When power fails, a sprung pin must catch a robot joint's motor shaft. The part wanted is what the pin catches. It sits on the shaft between two bronze washers and slips there, so that the gear sees no shock.

Take z = 0 at the lower washer's face.
- Shaft: 41.7 mm across; the part must turn on it.
- Washers: 42 mm inside, 53 mm outside, pressed together with 245 N.
- Pin: 4 mm across, parallel to the shaft, 29.5 mm from its axis. Released, its tip reaches z = 0; drawn back, z = 3 mm.
- The motor's fixed end windings begin at radius 32.8 mm.

Slip torque is 2.3 N m, up to 3.5 N m if friction is high. The shaft may be running at 2,500 rpm when the pin drops, and it should be caught within a fifth of a turn. Dry, enclosed space. We use 4,500 a year.

The part is flat, so it is laser cut from 2 mm spring steel sheet, hardened and tempered for the pin's blows and the rubbing. At 2 mm it leaves 1 mm under the drawn-back pin, and the released pin covers its whole thickness.

The bore is 42 mm, free on the 41.7 mm shaft. The body's 27 mm radius covers the washers and stays inside the pin's path, which begins at 27.5 mm.

Six teeth catch the shaft within a sixth of a turn, once the pin's tip is down at the ring. They are 5 mm wide, so about 26 mm is open between them at the pin's radius. That leaves a 4 mm pin 22 mm, which pass in 2.8 ms at 2,500 rpm; but the fifth of a turn allowed lasts 4.8 ms and the sixth takes 4 ms, so the tip has only 0.8 ms to come down its first 1 mm. For that the 3 g pin needs a spring of more than 9 N; whether its spring is quick enough is still to be tried. They reach 32 mm, past the pin's outer side at 31.5 mm, and clear the windings by just under 0.8 mm.

At 3.5 N m the pin pushes with 3.5 / 0.0295 = 119 N. With a 2.5 mm lever that bends a tooth's root with about 36 MPa. Corners are rounded 1 mm.

That is the load while the ring slips. The first blow is far harder, because the pin must also stop the ring itself: at 2,500 rpm its 10.4 kg mm² carry 0.36 J. If pin and tooth together give about 0.2 mm, the force peaks near 2 x 0.36 / 0.0002 = 3,600 N and bends the root with about 1,080 MPa. So the sheet needs a yield strength of at least 1,300 MPa; soft sheet would bend. The pin takes the same blow 6 mm below its guide, which bends it with about 3,400 MPa. Hardened steel doesn't stand that, so as drawn the pin bends and may jam. Its guide must be made springy: if the tip can give 0.7 mm, the blow falls to about 1,000 N and the pin's stress to about 1,000 MPa. Before release, repeated catches at 2,500 rpm must show that the pin drops in soon enough and that pin and teeth stay straight.

The model, in build123d:

```python
"""Large brake ring."""

import math
from types import SimpleNamespace
from build123d import *

FIT = 0.02  # off the radius of a pilot


def two_sizes(**rows):
    return [SimpleNamespace(**{name: pair[k] for name, pair in rows.items()}) for k in (0, 1)]


LARGE, SMALL = two_sizes(
    name=("Large", "Small"),
    r=(58, 38), wall=(4, 3), blend=(4, 3),
    end=(-63, -49), face=(-65.5, -51.5),  # the housing's end, the output face
    nose_r=(55.8, 36.3),  # the housing's end under the seam band
    crease=(-47, -35), crease_slope=(14, 10), crease_step=(0.7, 0.6),
    rim=(45, 31.5), rim_slope=(13, 11),
    branch=(75, 51), branch_r=(56, 36),
    top=(80, 60), cap_r=(56, 36.4), cap_wall=(2.4, 1.6), cap_roof=(3.4, 2), cap_edge=(3, 3), bead=(3.5, 2.5), crown=(0, 1.5),
    cap_angles=((45, 135, 225, 315), (60, 180, 300)), cap_pocket=(3.2, 4.5), pocket_d=(8.6, 6),
    dowel=(4, 3), dowel_length=(16, 12),
    # module face: pilot and screw ring
    bolt_r=(50, 31.5), bolts=(12, 6), bolt=(4, 3), bolt_depth=(8.5, 7), bolt_phase=(22.5, 42.5),
    pilot_r=(44, 26), pilot=(7, 6), branch_flange=(12, 9.5),
    # shelf that carries the drive, and bosses for the cap's posts
    shelf=(-34.5, -30), shelf_t=(8, 6), skirt_r=(54.4, 35.2), boss=(34, 23.5), boss_r=(3.7, 3.2), post=(40, 30), post_screw=(3, 2.5),
    # output flange and cable tube
    flange_r=(54, 34.8), flange_t=(5, 4), well_r=(30, 17), hub_bolt_r=(23.5, 10.5), hub_bolts=(8, 6), hub_bolt=(5, 3),
    tube_r=(9.5, 5.5), tube_bore=(8, 4.25), tube_collar=(12, 7.5),
    # crossed roller bearing, which the gear's maker supplies with it; it may be tilted by a third of its static moment rating
    seat=(-59.5, -47.5), cup=(-41, -35), race_r=(32, 16.5), roller_d=(5, 3), row=(-47.5, -39), tilt=(220, 41), bearing_r=(45, 26.5), tie_head=(-53, -43), tie_length=(50, 40),
    # strain wave gear
    gear=(25, 14), pitch_r=(31.75, 17.8), spline_r=(44, 25), spline_w=(10, 6), tie_r=(40, 22), o_ring=(70, 38), cord=(1, 0.6),
    cup_boss_r=(20, 11.5), cup_boss=(5, 3), cup_bolt_r=(15, 8.5), cam_hub_r=(17, 11), cam_hub=(6, 5), cam_bore=(12, 7.25), cam_flat=(11.4, 6.85), cam_neck_r=(14, 8.5),
    case_r=(46, 28), case_bore=(32.75, 18.5), lug_r=(53.9, 34.7), scallop_at=(53, 40),
    # motor
    floor=(-9, -11), stator_r=(42.5, 25), gap_r=(31.5, 17.5), rotor_bore=(25.5, 13), stack=(6.5, 3), stack_l=(18, 8), overhang=(1, 2), winding=(5.5, 4), lead_d=(2, 1.4), motor_amps=(9.4, 1.6),
    ball_bearing=("6805", "6802"), journal_r=(12.5, 7.5), ball_r=(18.5, 12), ball_w=(7, 5), shaft_bore=(10, 6),
    front_bearing=(-4.5, -7), seal_r=(17.5, 11.5), seal_w=(4, 3), retainer_r=(21.5, 15),
    # pin brake
    brake=(27, 16), brake_t=(2, 1.5), brake_bore=(21, 14.5), brake_r=(27, 17.5), tooth_r=(32, 22), clutch_r=(17.5, 11.5), clutch_screw=(8, 5),
    spring_t=(1.7, 0.5), spring_strip=(0.5, 0.25), spring_turns=(2, 1), spring_waves=(3, 4), spring_free=(5.2, 2.2), spring_force=(245, 34), spring_shim=(0.3, 0),
    plate=(35, 21.6), plate_t=(8.6, 6.6), pin_at=(29.5, 20), pin_d=(4, 3), coil_d=(16, 12), coil_l=(20, 16), coil_thread=(10, 8),
    # encoders and drive board
    ring_r=(18, 12), steady_bore=(9, 5), steady_r=(12, 7.5), steady_w=(4, 3),
    board_r=(45, 27.5), board_post_r=(37, 21.5), board_post=(12, 10), bundle_r=(3.2, 2.1), leg_bow=(2.5, 0.5), mount_z=(32.3, 18), mount_angle=(15, 0),
    inner_socket=((37.5, 272, 178), (14, 0)), outer_socket=((22.5, 12), (21, 0)), motor_socket=((14, 90, 180), (17.5, 90)),  # radius, angle, turn
    brake_socket=((14.5, 180), (12, 251, 19)), encoder_socket=((38, 301.5, 58.5), (18.5, 270)),
    # ratings at the joint: the gear's limits for average and for repeated peak torque, and degrees a second
    rated=(133, 13.5), peak=(207, 34), speed=(150, 180),
)
FLOOR_T = 9
RING_W = 3
BOARD_T = 1.6
CUP_PILOT = 1.5
LINING_T = 0.5
BRAKE_TEETH = 6
TOOTH_W = 5
READER = (15, 7, 8)
READER_GAP = 0.4
for m in (LARGE, SMALL):
    m.flange_rim, m.flange_top = m.face + m.flange_t, m.seat + 1
    m.spline = m.floor - m.spline_w
    m.dog_z = m.spline - m.cam_hub / 2
    m.roller = m.roller_d / math.sqrt(2)
    m.cup_seat, m.floor_top, m.retainer = m.cup - CUP_PILOT, m.floor + FLOOR_T, m.front_bearing + m.ball_w
    m.spring_seat = m.brake + m.brake_t + LINING_T
    m.clutch = m.spring_seat + m.spring_shim + m.spring_t
    m.plate_r, m.plate_top = m.stator_r + 0.5, m.plate + m.plate_t
    m.steady = m.plate_top + 1
    m.tail, m.tube_end = m.steady - 0.4, m.steady + m.steady_w + 1 + RING_W
    m.tie_post = -m.bundle_r - 1.8
    m.board = m.plate_top + m.board_post
    m.board_top = m.board + BOARD_T
    m.reader_y, m.reader_z = -(m.ring_r + READER_GAP + READER[1] / 2), m.tube_end - READER[2]  # its top is level with the output ring's in both sizes
    m.reader_land = round(m.reader_z - m.plate_top, 3)
    m.lead_r = (m.stator_r + m.case_r) / 2 - 0.2
    m.lead_z = m.stack + m.stack_l + m.winding / 2
    m.dowel_floor, m.slot_w, m.slot_depth = m.branch_r - 2 - m.dowel_length, m.dowel + FIT, m.pilot - 1
    m.boss_bore = m.case_r + 0.5
    m.scallop_r = m.scallop_at - m.case_r - 0.1
m = LARGE

with BuildPart() as ring:
    with BuildSketch() as outline:
        Circle(m.brake_r)
        with PolarLocations(m.tooth_r / 2, BRAKE_TEETH, 180 / BRAKE_TEETH):
            Rectangle(m.tooth_r, TOOTH_W)
        fillet(outline.vertices().filter_by(lambda v: abs(v.Y) > 1), 1)
        Circle(m.brake_bore, mode=Mode.SUBTRACT)
    extrude(amount=m.brake_t)

result = ring.part
```
